- Closes the underside of a toy quadcopter's arm, keeps the motor in its seat and fingers off the gear. The arms come in two mirrored hands; one cover should fit both.
- Datum: rotor axis; x outward, heights from the floor, mm.
- Arm: rim at z 23.6, 10 wide, from a round end about x −35 to a Ø18.2 pod; countersunk 1.4 screws, heads Ø2.5, at x −9.3, y ±5.5.
- Motor: Ø7, x −28.9 to −8.9, axis z 27.2; saddles above it at x −12 and −27, 6.96 wide, so that they grip the can. Two Ø0.6 leads leave its rear at z 25.1 and 25.9, both at y 1.6 or both at y −1.6 by the arm's hand, and run to the hinge. It must stay forward and up. It gives off 1.9 W, and the rotor blows air down past it.
- Crown gear: disc Ø15.3, underside z 24.2; hub Ø4 down to z 20.7, and it can drop 0.15.
- Body: a Ø6.4 stub enters at x −35; its collar stands at z 22.4.
- Guard: its block starts at x 9.15; its root curves round the pod at radius 9.1, about 40° to each side, from z 19.2 to 22.1.
- 200,000 a year.

One cover for both hands halves the tooling, so every feature is symmetrical about the arm's centre line. It is a 1.1 mm ABS plate, whose underside at z 22.5 just clears the body's collar, with a round cap under the pod.

The cap goes down to z 19.2. Its inner floor is 0.4 mm below the gear's hub, and 0.25 mm is left when the shaft drops. Its radius is 9.1 mm at the rim, and the draft brings it to 9.04 mm at the top of the guard's curved root, which it clears by 0.06 mm.

Two curved ribs stand right under the arm's saddles, so the can isn't bent between supports. Both are drawn 0.04 mm into the can, but only the front one, 2.7 mm from the screws, presses it up. The rear one is 17.7 mm from them, on a plate that the windows weaken: 0.03 N, about the motor's own weight, bends it by that 0.04 mm. There the can is held by the grip of the arm's saddle, and the body's collar, 0.1 mm below, keeps the plate's end from sagging further. Behind the motor a small stop with a ramp drives it forward as the cover closes, and leaves 0.05 mm. It is 1.8 mm wide, so the leads pass 0.4 mm beside it. Three windows of 3.2 × 7 mm between the ribs let the air out. The hole at the hinge is 6.6 mm, with a lead-in for the stub. Everything lifts out of a straight two-part mould.

The part in CadQuery (millimetres):

```python
"""Arm cover."""

import math
import cadquery as cq

WALL = 1.0
SMALL_CLEAR = 1.6
ARM_LENGTH = 35
STUB_D = 6.4
ARM_BOTTOM = 22.5
ARM_SEAM = 23.6
ARM_HALF = 5
ARM_DRAFT = 2.2
POD_R = 9.1
POD_BOTTOM = 19.2
ARM_WALL = 1.1
ARM_SCREW, EAR_D, SUNK_HEAD = (-9.3, 5.5), 3.8, 2.5
PIVOT_PLAY = 0.2
MOTOR_D = 7
MOTOR_LENGTH = 20
MOTOR_FACE = -8.9
MOTOR_Z = 27.2
SADDLES = (-12, -27)
MOTOR_SEAT = MOTOR_D - 0.04
SEAT_Z = MOTOR_Z + (MOTOR_D - MOTOR_SEAT) / 2  # the saddles' crown sets the depth of the mesh, and the cover presses the can on it
SCREWS = [(ARM_SCREW[0], s * ARM_SCREW[1]) for s in (-1, 1)]


def peg(x, y, d, z0, z1, draft):
    """A boss or core pin that is d across at z0."""
    high = abs(z1 - z0)
    tip = d / 2 - high * math.tan(math.radians(draft))
    return cq.Workplane(obj=cq.Solid.makeCone(d / 2, tip, high, cq.Vector(x, y, z0), cq.Vector(0, 0, z1 - z0)))


def arm_plan():
    """The outline of pod, arm and ears, as one wire at z = 0."""
    pod = cq.Workplane("XY").circle(POD_R).extrude(-1)
    arm = cq.Workplane("XY").center(-ARM_LENGTH / 2, 0).slot2D(ARM_LENGTH + 2 * ARM_HALF, 2 * ARM_HALF).extrude(-1)
    ears = cq.Workplane("XY").pushPoints(SCREWS).circle(EAR_D / 2).extrude(-1)
    return pod.union(arm).union(ears).faces(">Z").wires().val()


def gear_cap(wall):
    cap = peg(0, 0, 2 * (POD_R - wall), ARM_SEAM, POD_BOTTOM + wall, ARM_DRAFT)
    return cap.edges("<Z").fillet(2.4 - wall)


def cover_skin():
    skin = (
        cq.Workplane("XY")
        .newObject([arm_plan()])
        .toPending()
        .extrude(ARM_SEAM - ARM_BOTTOM, taper=ARM_DRAFT)
        .mirror("XY")
        .translate((0, 0, ARM_SEAM))
        .union(gear_cap(0))
    )
    for x, y in SCREWS:
        skin = skin.cut(peg(x, y, SUNK_HEAD + 0.1, ARM_BOTTOM, ARM_BOTTOM + WALL / 2, 45))
    return skin.cut(peg(-ARM_LENGTH, 0, STUB_D + PIVOT_PLAY + 0.7, ARM_BOTTOM, ARM_BOTTOM + 0.35, 45))  # leads the shell's stub in


cover = cover_skin().cut(gear_cap(ARM_WALL))

for x in SADDLES:
    saddle = (
        cq.Workplane("XY", origin=(x, 0, ARM_SEAM))
        .rect(1.1, 2 * (ARM_HALF - ARM_WALL - 0.08))
        .extrude(1.7, taper=ARM_DRAFT)
    )
    cover = cover.union(saddle)

motor = cq.Workplane("YZ", origin=(MOTOR_FACE, 0, SEAT_Z)).circle(MOTOR_SEAT / 2).extrude(-MOTOR_LENGTH)
cover = cover.cut(motor)

rear = MOTOR_FACE - MOTOR_LENGTH - 0.05  # the motor's rear stop, whose ramp drives it home
stop = (
    cq.Workplane("XZ")
    .polyline([
        (rear, ARM_SEAM),
        (rear, ARM_SEAM + 1.5),
        (rear - 0.5, ARM_SEAM + 2.5),
        (rear - 1.2, ARM_SEAM + 2.5),
        (rear - 1.3, ARM_SEAM),
    ])
    .close()
    .extrude(0.9, both=True)
)
cover = cover.union(stop)

pivot = (
    cq.Workplane("XY", origin=(-ARM_LENGTH, 0, ARM_BOTTOM))
    .circle((STUB_D + PIVOT_PLAY) / 2)
    .extrude(ARM_SEAM - ARM_BOTTOM)
)
vents = (  # the downwash passes the can and leaves here
    cq.Workplane("XY", origin=(sum(SADDLES) / 2, 0, ARM_BOTTOM))
    .rarray(4.4, 1, 3, 1)
    .rect(3.2, 7)
    .extrude(ARM_SEAM - ARM_BOTTOM)
    .edges("|Z")
    .fillet(0.6)
)
screws = (
    cq.Workplane("XY", origin=(0, 0, ARM_BOTTOM))
    .pushPoints(SCREWS)
    .circle(SMALL_CLEAR / 2)
    .extrude(ARM_SEAM - ARM_BOTTOM)
)

result = cover.cut(pivot).cut(vents).cut(screws)
```
